One removable carrier holds a robot's power electronics, 2.5 kg in all, above the hull floor. Positions are (x forward, y left) in mm.

- It rests on four rubber mounts, 20 mm high, with M6 threads at (-15, ±190) and (284, ±82).
- Two motor drivers, 150 x 97, at (-15, ±125), with M4 holes 140 x 70 apart. Each sheds about 40 W through its foot.
- M4 pairs, spaced along y: contactor (-55, 0) 66; fuse (20, 0) 96; precharger (-13, -38) 56; charge fuse (-13, 38) 56; converter (120, -52) 78; bus bar (95, 50) 74; receiver (145, 55) 56.
- Control board on M3 pillars, 80 x 120 apart, about (222, 0).
- Room to lower it in: x from -105 to 304, y within ±208.
- Units must be replaceable from above. 100 a year.

Screws can only be reached from above, so the plate itself must hold the threads. At 5 mm thick, M4 has more than one diameter of engagement, and no nuts are needed underneath.

Aluminium 5052-H32 spreads the drivers' heat, and the 20 mm mounts leave air on the lower face too. It stays bare, so that the drivers' feet touch metal.

The outline is a T. The drivers and the rear mounts need a rear bar 406 mm wide, but everything ahead of x = 70 lies within 100 mm of the centre line, so the stem is only 200 mm wide. Against a full rectangle that saves about 0.6 kg. Corners are rounded to 6 mm.

The blank is laser cut. Its 22 M4 and four M3 holes are then tapped in a jig, which holds their pattern, while four 6.6 mm holes take the mounts' screws.

CAD program (FreeCAD, mm):

```python
"""Electronics plate."""

import FreeCAD as App
import Part
from FreeCAD import Vector

CLEAR = {3: 3.4, 4: 4.5, 5: 5.5, 6: 6.6, 8: 9, 10: 11}  # ISO 273 medium
MOUNTS = [(-15, -190), (-15, 190), (284, -82), (284, 82)]
PANEL_T, PANEL_BAR, PANEL_STEM = 5, (-98, 70, 203), (300, 100)
DRIVERS = [(-15, -125), (-15, 125)]
DRIVER_HOLES = (140, 70)
CONTACTOR, CONTACTOR_HOLES = (-55, 0), 66
FUSE, FUSE_HOLES = (20, 0), 96
PRECHARGER, CHARGE_FUSE, MODULE_HOLES = (-13, -38), (-13, 38), 56
CONVERTER, CONVERTER_HOLES = (120, -52), 78
MINUS_BAR, MINUS_BAR_HOLES = (95, 50), 74
RECEIVER, RECEIVER_HOLES = (145, 55), 56
BOARD_AT = (222, 0)
BOARD_HOLES = (80, 120)
BOARD_POSTS = [(BOARD_AT[0] + i * BOARD_HOLES[0] / 2, BOARD_AT[1] + j * BOARD_HOLES[1] / 2) for i in (-1, 1) for j in (-1, 1)]
UNIT_SCREWS = [(x + i * DRIVER_HOLES[0] / 2, y + j * DRIVER_HOLES[1] / 2) for x, y in DRIVERS for i in (-1, 1) for j in (-1, 1)] + [
    (x, y + j * apart / 2)
    for (x, y), apart in ((CONTACTOR, CONTACTOR_HOLES), (FUSE, FUSE_HOLES), (CONVERTER, CONVERTER_HOLES), (MINUS_BAR, MINUS_BAR_HOLES), (RECEIVER, RECEIVER_HOLES),
                          (PRECHARGER, MODULE_HOLES), (CHARGE_FUSE, MODULE_HOLES))
    for j in (-1, 1)
]


def through(d, reach, places):
    return [Part.makeCylinder(d / 2, 2 * reach, Vector(x, y, -reach / 2)) for x, y in places]


(back, step, wide), (front, narrow) = PANEL_BAR, PANEL_STEM
side = [(back, wide), (step, wide), (step, narrow), (front, narrow)]
points = [Vector(x, -y, 0) for x, y in side] + [Vector(x, y, 0) for x, y in side[::-1]]
plate = Part.Face(Part.makePolygon(points + points[:1])).extrude(Vector(0, 0, PANEL_T))
corners = [e for e in plate.Edges if e.BoundBox.ZLength > PANEL_T / 2]
plate = plate.makeFillet(6, corners)

plate = plate.cut(
    through(CLEAR[6], PANEL_T, MOUNTS)
    + through(4, PANEL_T, UNIT_SCREWS)
    + through(3, PANEL_T, BOARD_POSTS)
)

result = plate
Part.show(result)
```
